This piece carries the two sliding jaws of a pneumatic gripper and closes the top of its body. Sizes in mm from the centre of its underside, X along the travel.

- Body below: 52 × 33.6; M4 threads at X ±21.75, Y ±12.5; 3 mm dowels at Y ±12, standing 3.5 proud.
- M4 low-head screws, heads 7 × 2.8, nothing above the top face.
- Jaws 12 wide, undersides at 5, running on 3 mm balls centred at Y ±6.3, height 7.5. Jaw ends reach X ±37.6 when open.
- Lever tips, 5.9 across and 4 thick, come up through it and swing between X 11 and 22 each side. The arms below them are 5.8 thick and rise to 2.8.
- The rod and forks rise to 1.7 within 6 of the centre.
- End balls press at 45° with 340 N, at worst 820 N.
- Length up to 85; 3,000 a year.

Ball tracks need hard steel, so this is 420 stainless, milled from flat bar and vacuum hardened. The tracks run the full 75 mm so that one broach stroke cuts each, and a row that creeps stays on its track. They are polished after hardening.

The channel is 13.2 mm wide and 6 deep, which leaves 0.6 mm beside each jaw, 0.5 under it and a 4.5 mm floor. Two windows of 17.6 × 6.4 mm leave the lever tips about 0.4 mm spare at each end of the swing. An 18 mm relief, 2.2 deep, clears the rod.

The counterbores are 3.3 mm deep, so the screw heads sit 0.5 below the top. They leave 0.9 mm of steel beside the tracks and 0.5 mm towards the outer faces.

The model, in FreeCAD:

```python
"""Guide."""

import math
import FreeCAD as App
import Part
from FreeCAD import Vector

DRILL_POINT = 118
EDGE, EDGE_BREAK, ROOT_R = 0.3, 0.2, 0.5  # chamfers, and the radius at the foot of walls in hardened steel
BODY_T = 33.6
SHAFT_X = 16.5
GUIDE_L, GUIDE_H, TRACK_W, TRACK_DEPTH = 75, 10.5, 13.2, 6
BALL_D = 3
RACE_Y, RACE_Z = 6.3, 7.5  # the line of the balls' centres, from the guide's underside
RACE_R, RACE_ANGLE = 0.52 * BALL_D, 45  # the flanks of a gothic arch, and where they touch the balls
WINDOW_L, WINDOW_W, WINDOW_R = 17.6, 6.4, 2.1  # for the levers
RELIEF_D, RELIEF_DEPTH = 18, 2.2  # room for the rod's end
SCREW_PITCH_X, SCREW_PITCH_Y = 43.5, 25
SCREW_CLEARANCE, COUNTERBORE_D, COUNTERBORE_DEPTH = 4.5, 7.6, 3.3  # for low heads; 0.9 of steel stays beside the raceways
DOWEL_Y = 12
DOWEL_HOLE = (3.07, 4, 2.8, 4.7, 3.6)  # a slip fit in the guide, reamed before hardening
SIDES = (1, -1)


def point_length(d):
    return d / 2 / math.tan(math.radians(DRILL_POINT / 2))


def drilled(d, depth, drill, drill_depth, mouth):
    """The room that a countersunk, drilled and tapped or reamed hole takes, up from z = 0."""
    room = Part.makeCylinder(d / 2, depth).multiFuse([
        Part.makeCylinder(drill / 2, drill_depth),
        Part.makeCone(mouth / 2, d / 2, (mouth - d) / 2),
        Part.makeCone(drill / 2, 0, point_length(drill), Vector(0, 0, drill_depth)),
    ])
    return room.removeSplitter()


def raceways(z, length, way):
    """The two ball tracks along X, with a lead-in at each end. Their roots point outward (way 1) or inward (way -1) from the balls' centres."""
    # each flank's centre lies beyond the ball's
    shift_y = (RACE_R - BALL_D / 2) * math.cos(math.radians(RACE_ANGLE))
    shift_z = (RACE_R - BALL_D / 2) * math.sin(math.radians(RACE_ANGLE))
    x, y = -length / 2, RACE_Y - way * shift_y
    half_w = math.sqrt(RACE_R**2 - shift_z**2)
    half_h = RACE_R - shift_z
    inner, outer = Vector(x, y - half_w, z), Vector(x, y + half_w, z)
    lower = Part.Arc(inner, Vector(x, y, z - half_h), outer)
    upper = Part.Arc(outer, Vector(x, y, z + half_h), inner)
    profile = Part.Face(Part.Wire([lower.toShape(), upper.toShape()]))
    track = profile.extrude(Vector(length, 0, 0))
    for end in SIDES:
        track = track.fuse(Part.makeCone(BALL_D / 2 + EDGE, BALL_D / 2 - EDGE, 2 * EDGE,
                                         Vector(end * length / 2, RACE_Y, z), Vector(-end, 0, 0)))
    return Part.makeCompound([track, track.mirror(Vector(0, 0, 0), Vector(0, 1, 0))])


guide = Part.makeBox(GUIDE_L, BODY_T, GUIDE_H, Vector(-GUIDE_L / 2, -BODY_T / 2, 0))
guide = guide.makeChamfer(EDGE, [e for e in guide.Edges if e.BoundBox.ZLength > 1])
guide = guide.makeChamfer(EDGE_BREAK, [e for e in guide.Edges if e.BoundBox.ZLength < 1])

# channel
channel = Part.makeBox(GUIDE_L, TRACK_W, 2 * TRACK_DEPTH,
                       Vector(-GUIDE_L / 2, -TRACK_W / 2, GUIDE_H - TRACK_DEPTH))
channel = channel.makeFillet(ROOT_R, [e for e in channel.Edges
                                      if e.BoundBox.XLength > 1 and e.BoundBox.YLength < 1
                                      and e.CenterOfMass.z < GUIDE_H])
guide = guide.cut(channel)
guide = guide.cut(raceways(RACE_Z, GUIDE_L, 1))

seat_z = GUIDE_H - COUNTERBORE_DEPTH
counterbore = Part.makeCylinder(COUNTERBORE_D / 2, COUNTERBORE_DEPTH, Vector(0, 0, seat_z))
counterbore = counterbore.makeFillet(ROOT_R, [e for e in counterbore.Edges if e.CenterOfMass.z < seat_z + 0.1])
for side_x in SIDES:
    for side_y in SIDES:
        place = Vector(side_x * SCREW_PITCH_X / 2, side_y * SCREW_PITCH_Y / 2, 0)
        guide = guide.cut(counterbore.translated(place))
        guide = guide.cut(Part.makeCylinder(SCREW_CLEARANCE / 2, GUIDE_H, place))

relief = Part.makeCylinder(RELIEF_D / 2, RELIEF_DEPTH)
relief = relief.makeFillet(ROOT_R, [e for e in relief.Edges if e.CenterOfMass.z > RELIEF_DEPTH - 0.1])
guide = guide.cut(relief)

# lever windows
window = Part.makeBox(WINDOW_L, WINDOW_W, GUIDE_H, Vector(-WINDOW_L / 2, -WINDOW_W / 2, 0))
window = window.makeFillet(WINDOW_R, [e for e in window.Edges if e.BoundBox.ZLength > 1])
for side in SIDES:
    guide = guide.cut(window.translated(Vector(side * SHAFT_X, 0, 0)))

for side in SIDES:
    guide = guide.cut(drilled(*DOWEL_HOLE).translated(Vector(0, side * DOWEL_Y, 0)))

result = guide.removeSplitter()
Part.show(result)
```
